Where the coils of a three-phase motor leave the core they are pressed into a ring, and groups of different phases touch. This part keeps them apart.

Measured from the core's end face and the motor's axis:
- The ring of wire runs from 4 to 24 mm beyond the face. It is 81 mm across outside; its bore widens from 53 mm at the core side to 61 mm at the far end.
- Groups meet on flat planes parallel to the axis, 21 mm from it. Up to 0.4 mm may be taken between them.
- A rotor 49.4 mm across turns in the bore; the part must stay 1 mm clear of it. Tape is wound round the outside, so nothing may stick out there.
- 220 V between phases, 155 °C, soaked in varnish after fitting.
- Six at each end of the core: 24,000 a year.

Because the groups meet on a flat plane, a flat piece of 0.25 mm aramid paper separates them without folds, and it withstands 155 °C.

Its outline is that plane's cut through the ring of wire. At the paper's outer face, 21.25 mm off the axis, the wire starts 15.8 mm from the middle at the core side and 21.9 mm at the far end, and stops at 34.5 mm. That gives a four-sided piece 20 mm high, 18.6 mm wide at the core and 12.6 mm at the end. The slanted edge follows the widening bore, so no paper reaches the rotor, and the straight outer edge ends under the tape. Straight cuts suit a simple die; varnish holds the piece.

CAD program (OpenSCAD, mm):

```openscad
// Phase paper. It reaches through the end turns, from their bore to the binding.
// y = 0 is the core's end face, and -y points away from the core. The motor's axis runs along y,
// over x = 0 at z = -21; the thickness grows away from it.

$fn = 96;

PAPER_T = 0.25;
END_TURN_GAP = 4;
END_TURN_L = 24;
END_TURN_OD = 81;
END_TURN_ID = 53;
END_TURN_FLARE = 61;
PHASE_PAPER_AT = 21;

function reach(d) = sqrt(pow(d / 2, 2) - pow(PHASE_PAPER_AT + PAPER_T, 2));

inner = reach(END_TURN_ID);
flare = reach(END_TURN_FLARE);
outer = reach(END_TURN_OD);

module paper() {
    linear_extrude(PAPER_T)
        polygon([
            [inner, -END_TURN_GAP],
            [flare, -END_TURN_L],
            [outer, -END_TURN_L],
            [outer, -END_TURN_GAP]
        ]);
}

paper();
```
